A drone's battery pack slides into a bay from the tail; this is the lower half of its case. Datum: x = 0 at the pack's front, z = 0 on the rails that it rides on, centreline y = 0; mm.

- Bay: side guides at y = ±14.55. A centre rail, 1.1 wide, runs from x = 19 to the door; two more, at y = ±8.2 to ±9.3, carry the pack's front from x = 1.5 to 22. The door leaves 0.4 over the pack and 0.25 under its sides, but 1.9 under its middle, within y = ±8.5.
- Tail face to match: x = 63.8 at z 0, 65.6 at z 10. Below it, finger room 17 wide from x = 58.
- Upper case half: meets at z 10, where it is welded on by ultrasound. Its latch, 12 wide, dips to z 8.7 at the tail when pressed.
- Cell: 45 x 25 x 8, front end at x = 13.8.
- Charger board: x = 1.2 to 12.8, y = ±12.8, underside z 10.2, components below, 0.65 W. The micro USB socket at the front needs an opening 8.2 wide, 3.1 deep, for its flared mouth. Indicator lamp at (5.2, 10.4).
- The pack must not go in upside down, and is drawn out by hand.
- Spring contacts press it down with 3.8 N.
- Build rate: 100,000 a year.

Two jobs fall to the underside: guiding the pack and refusing it when it is upside down. Two runners, 1.6 mm high, straddle the centre rail with 0.25 mm a side, and flare at the front to find it. Turned over, they meet a door with only 0.65 mm to spare, even when the pack lies down on its sills.

The tray is an open ABS box with 0.95 mm walls, injection moulded and drawn along z. It is 28.6 mm wide, so it has 0.25 mm of play at each guide.

The cell lies on the floor, with a low rib behind it. Four ledges carry the charger board at z 10.2, which leaves its components 9.25 mm of depth. Four slots under them let out the heat, and a 2.5 mm hole shows the lamp.

The front wall is notched for the USB socket. The tail wall is notched for the latch, and the notch's sill at z 8.7 stops the thumb before it overbends the latch. A lip under the tail, 15 mm wide and 2.6 mm deep, gives a finger something to pull.

The model, in CadQuery:

```python
"""Battery tray, drawn in the aircraft's coordinates: the brief's datum lies at (-4, 0, 22). The weld's energy director is not drawn."""

from math import radians, tan
import cadquery as cq

WALL = 1.0
RIB = 0.9
DRAFT = 0.7
TAIL = [(56.4, 50), (61.6, 32), (57.6, 10.3)]
PACK_FRONT = -4
PACK_HALF = 14.3
PACK_Z = (22, 34)
PACK_SPLIT = 32
CELL, CELL_X = (45, 25, 8), 32.3
LATCH_HALF = 6
LATCH_T = 1.7
RUNNER_Y, RUNNER_H, RUNNER_FLARE = 0.8, 1.6, 1.5  # two runners straddle the bay's rail; wrong way up, they strike the door
GRIP_HALF, GRIP_H = 7.5, 2.6  # the lip that the pack is drawn by
PCB = 0.8
PACK_BOARD_X, PACK_BOARD_HALF, PAD_Z, CHARGE_LAMP = (-2.8, 8.8), 12.8, 33, (1.2, 10.4)


def block(x0, x1, y0, y1, z0, z1):
    return cq.Workplane("XY").box(x1 - x0, y1 - y0, z1 - z0, centered=False).translate((x0, y0, z0))


def rib(x0, x1, y0, y1, root, tip):
    """A drafted rib along z, with these sizes at its tip."""
    grow = 2 * abs(tip - root) * tan(radians(DRAFT))
    return (
        cq.Workplane("XY", origin=((x0 + x1) / 2, (y0 + y1) / 2, root))
        .rect(x1 - x0 + grow, y1 - y0 + grow)
        .extrude(tip - root, taper=DRAFT)
    )


def tail_x(z):
    """Where the tail's outer face lies at this height."""
    (x0, z0), (x1, z1) = TAIL[:2] if z > TAIL[1][1] else TAIL[1:]
    return x0 + (x1 - x0) * (z - z0) / (z1 - z0)


USB_HALF, USB_H = 4.1, 3.1  # opening for the micro USB socket
PACK_WALL = 0.95


def pack_skin(depth=0):
    """The pack's lower body, flush with the tail, or the room inside."""
    front, half, radius = PACK_FRONT + depth, PACK_HALF - depth, 1.6 - depth
    side = cq.Workplane("XZ").polyline([(-10, 10), (-10, 50), *[(x - 1.04 * depth, z) for x, z in TAIL]]).close().extrude(45, both=True)
    return (
        cq.Workplane("XY", origin=(0, 0, PACK_SPLIT))
        .moveTo(70, -half)
        .lineTo(70, half)
        .lineTo(front + radius, half)
        .tangentArcPoint((front, half - radius), relative=False)
        .lineTo(front, radius - half)
        .tangentArcPoint((front + radius, -half), relative=False)
        .close()
        .extrude(PACK_Z[0] + depth - PACK_SPLIT, taper=DRAFT)
        .intersect(side)
    )


def usb_notch():
    """Tray and lid both clear the charging socket and its flared mouth."""
    return block(PACK_FRONT - 1, PACK_FRONT + 2, -USB_HALF, USB_HALF, PAD_Z - PCB - USB_H, PAD_Z + 0.5)


def latch_notch():
    """The latch's notch, whose sill stops the thumb."""
    return block(59, 64, -LATCH_HALF - 1, LATCH_HALF + 1, PACK_Z[1] - LATCH_T - 1.6, PACK_SPLIT + 1)


floor, ledge = PACK_Z[0] + PACK_WALL, PAD_Z - PCB
tray = pack_skin().faces("<Z").edges().chamfer(0.4).cut(pack_skin(PACK_WALL))

for x in (PACK_BOARD_X[0] + 1, PACK_BOARD_X[1] - 2):
    post = rib(x, x + RIB, PACK_BOARD_HALF - 1.2, PACK_HALF - PACK_WALL - 0.2, floor - 0.3, ledge)
    web = block(x, x + RIB, PACK_HALF - PACK_WALL - 0.3, PACK_HALF - 0.5, floor - 0.3, PACK_SPLIT)
    for part in (post, web):
        tray = tray.union(part).union(part.mirror("XZ"))

cell_stop = CELL_X + CELL[0] / 2 + 0.4
tray = tray.union(rib(cell_stop, cell_stop + RIB, -9, 9, floor - 0.3, floor + 3))

nose, tail = PACK_FRONT + 0.6, tail_x(PACK_Z[0] - GRIP_H)
flank = [(nose, RUNNER_Y + RUNNER_FLARE), (nose + 5.5, RUNNER_Y), (tail - 0.5, RUNNER_Y)]
runner = (
    cq.Workplane("XY", origin=(0, 0, floor - 0.3))
    .polyline(flank + [(x, y + WALL) for x, y in flank[::-1]])
    .close()
    .extrude(PACK_Z[0] - RUNNER_H - floor + 0.3)
)
tray = tray.union(runner).union(runner.mirror("XZ"))
tray = tray.union(rib(tail - 1.3, tail - 0.1, -GRIP_HALF, GRIP_HALF, floor - 0.3, PACK_Z[0] - GRIP_H))

lamp = cq.Workplane("XY", origin=(*CHARGE_LAMP, PACK_Z[0] - 1)).circle(2.5 / 2).extrude(floor + 0.1 - PACK_Z[0] + 1)
tray = tray.cut(usb_notch()).cut(latch_notch()).cut(lamp)

# vents under the charger
vents = (
    cq.Workplane("XY", origin=(sum(PACK_BOARD_X) / 2, 0, floor + 0.1))
    .pushPoints([(0, y) for y in (-7.5, -4.5, 4.5, 7.5)])
    .slot2D(9, 1.8)
    .extrude(-2 * PACK_WALL)
)
result = tray.cut(vents)
```
